Four arm roots, 5.5 mm thick, rest on this plate under a small quadcopter; a second plate above them shares their load. From the frame's centre, x aft, M3 screws pass up through it at (±10, ±10), (±15.25, ±15.25) and (±29, ±14) mm, and the free edges between neighbouring roots run roughly from (±20, ±28) to (±10, ±18.3). It also holds two camera cage sides, each by an M3 screw at (-58.5, ±14) and a tab 5.5 x 2.2 mm reaching 2.8 mm down at (-45, ±14), and a beeper by M2 screws at (-37, ±10). Each arm brings 14 N of thrust, or 100 N in a knock, 84 mm beyond its last screw. The ground is 6.5 mm below the arms, and M3 heads 1.65 mm high must clear it. We need 2,000 a year for outdoor use.

The plate has to spread an arm's moment of 14 N x 84 mm = 1.2 N m, and seven times that in a knock, within 6.5 mm of height. Phenolic laminate 3 mm thick leaves 6.5 - 3 - 1.65 = 1.85 mm under the screw heads, and hides the 2.8 mm tabs. I estimate 50 MPa in the 100 N knock, which is to be tested.

Every feature goes straight through, so the plate is routed from sheet in one setting. Its edge follows the roots' corners out to about 28 mm from the centreline, which supports each arm as far out as the root reaches. The tab slots are 8 x 2.4 mm: their round ends leave 5.6 mm straight for the 5.5 mm tab. Screw holes are 3.2 and 2.2 mm. Openings at the nose, under the beeper and at the rear take out material between the screws. Their corners have at least 1.1 mm radius, so a 2 mm cutter can follow them.

CAD program (build123d, mm):

```python
"""Bottom plate."""

import math
from build123d import *

PLATE_T = 3
STACK, INNER_STACK = 30.5, 20  # standard M3 board patterns
POST_X = 29
POST_Y = 14
NOSE_LOW_X = -58.5
BEEPER_X, BEEPER_SPAN = -37, 20
TAB_X = -45
TAB_SLOT = (8, 2.4)
M3_HOLE = 3.2
M2_HOLE = 2.2
WAIST = [(19.5, 28.5, 1.5), (10, 18.3, 22)]  # shared by the bottom plate and the arms' roots
BOTTOM_PLATE = [(40.5, 0, 12), (36, 14, 12), (30, 21.8, 10), *WAIST, *[(-x, y, r) for x, y, r in WAIST[::-1]], (-35, 18, 30), (-63, 18, 3), (-68.5, 0, 4)]
NOSE_VENT = [(-63, 2.7, 1.1), (-50, 2.7, 2), (-41.5, 11.8, 1.1), (-53, 8.4, 5)]
REAR_VENT = [(9.7, 2.7, 1.1), (20, 2.7, 2), (28.5, 11.8, 1.1), (9.7, 4.9, 1.1)]
BEEPER_VENT = [(-31, 0, 1.1), (-38.5, 7.3, 1.1), (-46, 0, 1.1)]


def both(half):
    """The corners of a symmetric outline, from those at +y."""
    return [*half, *[(x, -y, *r) for x, y, *r in half[::-1] if y]]


def flipped(corners):
    return [(x, -y, *r) for x, y, *r in corners[::-1]]


def pairs(*places):
    return [(x, side * y) for x, y in places for side in (-1, 1)]


def square(size, x=0):
    return pairs((x - size / 2, size / 2), (x + size / 2, size / 2))


def outline(corners):
    """A face inside corners (x, y) or (x, y, radius)."""
    spots, edges, ends = [Vector(c[0], c[1]) for c in corners], [], []
    for k, (spot, corner) in enumerate(zip(spots, corners)):
        back, on = (spots[k - 1] - spot).normalized(), (spots[(k + 1) % len(spots)] - spot).normalized()
        half, radius = math.radians(back.get_angle(on)) / 2, corner[2] if len(corner) > 2 else 0
        ends.append((spot + back * radius / math.tan(half), spot + (back + on).normalized() * radius * (1 / math.sin(half) - 1), spot + on * radius / math.tan(half)))
    for k, (start, middle, end) in enumerate(ends):
        assert (start - ends[k - 1][2]).dot(spots[k] - spots[k - 1]) > 0, f"the radius at {corners[k]} is too large"
        edges.append(Edge.make_line(ends[k - 1][2], start))
        if (end - start).length > 1e-6:
            edges.append(Edge.make_three_point_arc(start, middle, end))
    face = Face(Wire(edges))
    return face if face.normal_at().Z > 0 else -face


POSTS = pairs((-POST_X, POST_Y), (POST_X, POST_Y))
BEEPER_SCREWS = pairs((BEEPER_X, BEEPER_SPAN / 2))

with BuildPart() as plate:
    with BuildSketch():
        add(outline(both(BOTTOM_PLATE)))
        for vent in (NOSE_VENT, flipped(NOSE_VENT), REAR_VENT, flipped(REAR_VENT), both(BEEPER_VENT)):
            add(outline(vent), mode=Mode.SUBTRACT)
        with Locations(*pairs((TAB_X, POST_Y))):
            SlotOverall(*TAB_SLOT, mode=Mode.SUBTRACT)
    extrude(amount=PLATE_T)
    with Locations(*square(STACK), *square(INNER_STACK), *POSTS, *pairs((NOSE_LOW_X, POST_Y))):
        Hole(M3_HOLE / 2)
    with Locations(*BEEPER_SCREWS):
        Hole(M2_HOLE / 2)

result = plate.part
```
